- Turning half of a rotary union in a robot's last joint: it takes two air lines at 6 bar and a set of wires to the tool.
- Datum: the end face of the joint's hollow output tube with its ring; the union lies above it.
- The tube's bore is 12 mm. It carries and drives the spindle, at up to 270°/s.
- The joint's drive board stands still round the spindle, from 1.4 to 3 mm; its hole is 16 mm.
- The union's still body has a 12.2 mm bore from 4 mm up. Its three O-rings, of 11.6 mm free inner diameter when fitted, lie at 5.9, 10.7 and 15.5 mm.
- Air enters between them, at 8.3 and 13.1 mm.
- The body's bore narrows at 18.2 mm.
- A slip ring capsule of 8 mm diameter starts at 15.1 mm. Its 3 mm rotor stub reaches down to 12.1 mm and has to turn with the spindle; its wires leave downwards.
- Below, both air tubes fit on M3 nipples with 4.5 mm hexagons.
- Yearly number: 150.

Seals that rub for years need a hard, smooth surface that damp air doesn't rust. Stainless 303 turns well and takes a polish.

The lower 6 mm, 11.96 mm across, is bonded in the tube, and a 14.5 mm collar stops on its end. Above, the spindle is 12 mm and squeezes each ring by 0.2 mm.

Each air channel runs right round, so that air passes at any angle. A 1.2 mm port leads from its floor to a 1.8 mm passage, 3.3 mm from the axis. The two passages lie opposite each other, with a 2.4 mm wire hole between, and end in M3 threads.

The rings have to slide over the end and both channels without being cut. Lead-ins of 20° start at 11 mm diameter at the end and at 11.4 mm in the channels, both below the rings' 11.6 mm.

The top is bored to 8.6 mm, clear of the still capsule, with a 3 mm seat for its stub.

The part in CadQuery (millimetres):

```python
"""Union spindle. z = 0 is the joint's output face; the brief's datum, the tube's end with its ring, lies at z = 80.9."""

import math
import cadquery as cq

BOARD_T = 1.6
STANDOFF = 6


class Rear:
    """What sits behind a motor: rotor bearings, brake, encoders and drive board."""

    def __init__(self, ball_w, wave, brake_h):
        self.ball_w, self.wave, self.brake_h = ball_w, wave, brake_h


RING_FACE = 4.6
SMALL = Rear(ball_w=4, wave=1.2, brake_h=10.5)


class Module:
    """A joint module. z runs from the output face to the drive board."""

    def __init__(self, rear, spline_w, cup_l, out_t, main_w, plate_t, stack, coil):
        self.lip = 1.2
        self.main_top = out_t + main_w
        self.cup_z = self.main_top + 1
        self.spline_z = self.cup_z + cup_l
        self.plate_z = self.spline_z + spline_w
        self.stack_z = self.plate_z + plate_t + self.lip + coil
        self.stack_top = self.stack_z + stack
        self.rear_ball = self.stack_top + 2.7
        self.back = self.rear_ball + rear.ball_w + rear.wave + self.lip
        self.brake_top = self.back + rear.brake_h
        self.board_z = self.brake_top + STANDOFF
        self.board_top = self.board_z + BOARD_T


M14 = Module(SMALL, spline_w=6, cup_l=18.5, out_t=3.5, main_w=9, plate_t=5.5, stack=8, coil=4)


def turned(corners):
    """A solid turned about z from an outline's points (d, z)."""
    return cq.Workplane("XZ").polyline([(d / 2, z) for d, z in corners]).close().revolve(360, (0, 0, 0), (0, 1, 0))


def pins(spots, d, low, high):
    return cq.Workplane("XY", origin=(0, 0, low)).pushPoints(spots).circle(d / 2).extrude(high - low)


SPINDLE_D, SPINDLE_COLLAR, SPINDLE_GRIP, CHANNEL_D, CHANNEL_W = 12, 14.5, 6, 10.6, 1.4
SEAL_LEAD_ANGLE, END_LEAD, CHANNEL_LEAD = 20, 0.5, 0.3  # the last two are depths
END_LEAD_L, CHANNEL_LEAD_L = (deep / math.tan(math.radians(SEAL_LEAD_ANGLE)) for deep in (END_LEAD, CHANNEL_LEAD))
AIR_WAY = 1.8
AIR_WAY_R = 3.3
CHANNEL_PORT = 1.2
WIRE_WAY = 2.4
NIPPLE_TAPPED = 3.5
NIPPLE_DRILLED = 4.5
UNION_POST = 15
UNION_PITCH = 4.8
SLIP_D = 8
SLIP_STUB = 3
SLIP_STUB_L = 3
UNION_END_ROOM = 0.5  # at the spindle's end and at its collar: the body stands on the drive board, the spindle on the output tube
UNION_Z, UNION_TOP = M14.board_top + 1, M14.board_top + UNION_POST
UNION_SEALS = [UNION_Z + 1.9 + k * UNION_PITCH for k in range(3)]
AIR_LEVELS = {-1: UNION_SEALS[0] + UNION_PITCH / 2, 1: UNION_SEALS[1] + UNION_PITCH / 2}  # by the side on which port and passage lie
SPINDLE_Z, SPINDLE_TOP, SLIP_Z = M14.brake_top + RING_FACE - SPINDLE_GRIP, UNION_TOP - 0.3, AIR_LEVELS[1] + 2
SPINDLE_WAYS = {side: (0, side * AIR_WAY_R) for side in AIR_LEVELS}
SPINDLE = [(WIRE_WAY, SPINDLE_Z), (SPINDLE_D - 0.04 - 2 * 0.3, SPINDLE_Z), (SPINDLE_D - 0.04, SPINDLE_Z + 0.3),
           (SPINDLE_D - 0.04, SPINDLE_Z + SPINDLE_GRIP),
           (SPINDLE_COLLAR, SPINDLE_Z + SPINDLE_GRIP), (SPINDLE_COLLAR, UNION_Z - UNION_END_ROOM), (SPINDLE_D, UNION_Z - UNION_END_ROOM),
           (SPINDLE_D, SPINDLE_TOP - END_LEAD_L), (SPINDLE_D - 2 * END_LEAD, SPINDLE_TOP),
           (SLIP_D + 0.6, SPINDLE_TOP), (SLIP_D + 0.6, SLIP_Z - 0.3), (SLIP_STUB, SLIP_Z - 0.3), (SLIP_STUB, SLIP_Z - SLIP_STUB_L),
           (WIRE_WAY, SLIP_Z - SLIP_STUB_L)]


def spindle_port(side):
    """Where a channel is drilled through to its passage."""
    plane = cq.Plane(origin=(0, side * AIR_WAY_R, AIR_LEVELS[side]), xDir=(1, 0, 0), normal=(0, side, 0))
    return cq.Workplane(plane).circle(CHANNEL_PORT / 2).extrude(CHANNEL_D / 2 - AIR_WAY_R + 1)


def channel_outline(z):
    """An air channel, with the seals' lead-in at both edges."""
    half, foot = CHANNEL_W / 2, SPINDLE_D - 2 * CHANNEL_LEAD
    side = [(CHANNEL_D, half), (foot, half), (SPINDLE_D, half + CHANNEL_LEAD_L), (SPINDLE_D + 1, half + CHANNEL_LEAD_L)]
    return [(d, z + off) for d, off in side] + [(d, z - off) for d, off in side[::-1]]


spindle = turned(SPINDLE)
for side, z in AIR_LEVELS.items():
    spindle = (
        spindle
        .cut(turned(channel_outline(z)))
        .cut(pins([SPINDLE_WAYS[side]], AIR_WAY, SPINDLE_Z, z + CHANNEL_PORT / 2))
        .cut(spindle_port(side))
    )
ways = list(SPINDLE_WAYS.values())
spindle = (
    spindle
    .cut(pins(ways, 3, SPINDLE_Z, SPINDLE_Z + NIPPLE_TAPPED))
    .cut(pins(ways, 2.5, SPINDLE_Z, SPINDLE_Z + NIPPLE_DRILLED))
)

result = spindle
```
